Design the front frame of a poolside power supply. The box behind it hangs clear of the ground, so this part is also its front foot. It holds the printed film with the keys.

u from the centre line, v up from the ground, d behind the front.

- Box: front face at d 8.5, u ±116, v 23 to 113, arched on top. The frame is glued to it, and 2.9 screws come from inside it at (−95, 68), (95, 68), (58, 91), through sockets 6.5 across and 7.6 deep.
- Film: 0.2 thick, stuck on at d 6. Its keys, at (0, 89) and (−42, 72), need room to give. Lamps shine through at (−67, 84), (−66, 59), (−91, 37).
- Fuse cap: on the box at v 22 to 53, u ±25. It must stay within reach.
- Carrying strap: a soft end, 3 thick, with a slot 14.4 × 2.7, at u 0, d 7.25, above v 116. It pulls up to 20 N.
- Rain, sun, knocks; flame-retardant.
- 15,000 a year.

Foot, film holder and strap anchor fit in one PC-ABS V0 moulding.

A 2.5 mm plate carries the film, and a rim stands 6 mm in front of it, so a fall on its face doesn't land on the keys. Round each key the plate has a 22 mm hole, over which the film can bend; a hole the size of the key would leave it too stiff. The lamps get 4 mm holes.

The lower edge is an arch between two feet, rising to v 55. It lets the fuse cap show and be reached without a separate door.

Behind the plate a skirt 12 mm deep wraps the top and sides of the box's front, so that rain runs over the joint. Along the arch there is no skirt, and the glue between plate and box must run unbroken to keep water out. Three bosses, 7.5 mm long, enter the box's sockets and take the screws from inside, so none shows.

The strap buttons over a hook on top. Its neck is 14 × 2.5 mm, and its head is 18 mm wide to keep the strap on. The head reaches 4.5 mm forward of the neck, so the strap pulls about 3.5 mm off the neck's middle: 20 N causes 0.6 MPa of tension and 4.8 MPa of bending, 5.4 MPa in all, about a tenth of what PC-ABS bears.

The model, in FreeCAD:

```python
"""Supply bezel: x is u, y is v, and z, here called w, points forward from the front, so w = -d."""

import FreeCAD as App
import Part
from FreeCAD import Vector
import math

ARCH_TOP = 116
FRAME = [(-111, 0, 3), (-83, 0, 3), (-80, 10, 10), (-36, 55, 78), (36, 55, 78), (80, 10, 10), (83, 0, 3), (111, 0, 3), (111, 18, 10), (122, 47, 42), (105, 82, 48), (52, ARCH_TOP, 140), (-52, ARCH_TOP, 140), (-105, 82, 48), (-122, 47, 42), (-111, 18, 10)]
CASE = [(0, 23, 500), (110.6, 25, 8), (119.1, 47.1, 39), (102.9, 80.2, 45), (51.2, 113.3, 137), (-51.2, 113.3, 137), (-102.9, 80.2, 45), (-119.1, 47.1, 39), (-110.6, 25, 8)]
PANEL_W = -6
CASE_W = (-8.5, -95.5)
KEYS, LAMPS = [(0, 89), (-42, 72)], [(-67, 84), (-66, 59), (-91, 37)]
KEY_WELL = 22  # room for the film to give
BEZEL_SCREWS = [(-95, 68), (95, 68), (58, 91)]
PILOT = {2.9: 2.3, 3.5: 2.75, 3.9: 3.05}


def sketch(corners, w, grow=0.0):
    """A wire at height w through counterclockwise corners (u, v, radius), grown outward by grow."""
    points = [Vector(u, v, w) for u, v, radius in corners]
    stops = []
    for k, (u, v, radius) in enumerate(corners):
        into = (points[k] - points[k - 1]).normalize()
        out = (points[(k + 1) % len(points)] - points[k]).normalize()
        turn = into.cross(out).z / (1 + into.dot(out))
        normal = Vector(into.y + out.y, -(into.x + out.x), 0)
        tip = points[k] + normal * (grow / (1 + into.dot(out)))
        radius = max(radius + grow * math.copysign(1, turn), 0.3)
        middle = tip + (out - into).normalize() * (radius * (math.hypot(1, turn) - 1))
        stops.append((tip - into * (radius * abs(turn)), middle, tip + out * (radius * abs(turn))))
    edges = []
    for here, there in zip(stops, stops[1:] + stops[:1]):
        edges.append(Part.Arc(*here).toShape())
        if (there[0] - here[-1]).Length > 1e-6:
            edges.append(Part.LineSegment(here[-1], there[0]).toShape())
    return Part.Wire(edges)


def rect(u0, u1, v0, v1, radius):
    return [(u0, v0, radius), (u1, v0, radius), (u1, v1, radius), (u0, v1, radius)]


def pad(corners, w0, w1, grow0=0.0, grow1=0.0):
    """Extrudes corners from w0 to w1; the two growths give it its draft."""
    if grow0 == grow1:
        return Part.Face(sketch(corners, w0, grow0)).extrude(Vector(0, 0, w1 - w0))
    return Part.makeLoft([sketch(corners, w0, grow0), sketch(corners, w1, grow1)], True, True)


def boss(places, w0, w1, d0, d1=None):
    """A round boss or hole at each place, from d0 across at w0 to d1 at w1."""
    if d1 is None:
        return [Part.makeCylinder(d0 / 2, w1 - w0, Vector(u, v, w0)) for u, v in places]
    return [Part.makeCone(d0 / 2, d1 / 2, w1 - w0, Vector(u, v, w0)) for u, v in places]


def pilots(places, mouth, floor, size):
    """Cored holes for thread-forming screws; they narrow from mouth to floor."""
    taper = abs(floor - mouth) / 100
    return boss(places, mouth, floor, PILOT[size] + taper, PILOT[size] - taper)


def strap_hook():
    """On top of a frame whose plate's back lies at w = CASE_W[0]."""
    w, top = CASE_W[0], ARCH_TOP
    return [
        pad(rect(-7, 7, top - 1, top + 5.6, 1), w, w + 2.5),
        pad(rect(-9, 9, top + 3.3, top + 5.8, 1.2), w, w + 7, 0, -0.1),
    ]


def arch_frame():
    """The black arch with its rim in front and its skirt behind."""
    w = CASE_W[0]
    skirt = pad(FRAME, w - 12, w, -0.3, 0)
    skirt = skirt.cut(pad(FRAME, w - 12, w, -2.3, -2.5))
    skirt = skirt.cut(pad(CASE, w - 13, w, 0.5, 0.15))
    frame = pad(FRAME, w, 0, 0, -0.3)
    frame = frame.cut(pad(FRAME, PANEL_W, 0, -3.8, -3.4))
    frame = frame.fuse(skirt).removeSplitter()
    for piece in strap_hook():
        frame = frame.fuse(piece).removeSplitter()
    return frame


def panel_holes(w0, w1, key):
    return boss(KEYS, w0, w1, key) + boss(LAMPS, w0, w1, 4)


def make_supply_bezel():
    bezel = arch_frame()
    bezel = bezel.fuse(boss(BEZEL_SCREWS, CASE_W[0] - 7.5, CASE_W[0], 6, 6.2)).removeSplitter()
    bezel = bezel.cut(pilots(BEZEL_SCREWS, CASE_W[0] - 7.5, CASE_W[0] + 0.8, 2.9))
    bezel = bezel.cut(panel_holes(CASE_W[0], PANEL_W, KEY_WELL))
    return bezel.removeSplitter()


result = make_supply_bezel()
Part.show(result)
```
